Job: close the thumb grip on a tool changer's locking lever from above, and keep it closed for good.

The datum is the top of a steel ring, 17 mm across with a 10 mm eye, that lies on the lever. Inside the eye stands the boss of the lower pad, its end 0.1 mm below the datum. The boss has a 6 mm H7 bore that goes 5.6 mm below the datum. Your part goes into that bore and clamps ring and lever against the lower pad. The lower pad's boss takes the thumb's 50 N, so the cap only has to hold the stack together and feel smooth to an oily thumb. No screw head or tool slot on top, please. We need 500 a year.

With no screw allowed on top, a press fit does the holding. The pin is 6.03 mm across for the 6 mm bore and 5 mm long, so its tip stops 0.6 mm short of the bottom and the shoulder lands on the ring first. A 0.5 mm chamfer starts it straight.

The head matches the ring at 17 mm and is only 1.5 mm thick, since it carries no thumb load of its own. Its edge is rounded by 1.2 mm, nearly the full thickness, so the thumb slides over it.

It is 6061, the same as the pad it is pressed into, and anodised blue. The pin is turned from the bar to js6, because 0.03 mm of press is all that holds the cap. Then the cap is parted off and its face rounded. The pin is masked for the anodising, which would otherwise thicken it by about 0.01 mm, as much as the whole js6 band.

CAD program (CadQuery, mm):

```python
"""Pad cap."""

import cadquery as cq

LEAD_IN = 0.5
LEVER_W = 17
CAP_H, CAP_EDGE = 1.5, 1.2
CAP_PIN_D = 6
CAP_PIN_L = 5
CAP_PRESS = 0.03

pin = CAP_PIN_D + CAP_PRESS
cap = (
    cq.Workplane("XY")
    .circle(LEVER_W / 2)
    .extrude(CAP_H)
    .faces(">Z")
    .edges()
    .fillet(CAP_EDGE)
)
cap = cap.union(
    cq.Workplane("XY")
    .circle(pin / 2)
    .extrude(-CAP_PIN_L)
    .faces("<Z")
    .edges()
    .chamfer(LEAD_IN)
)

result = cap
```
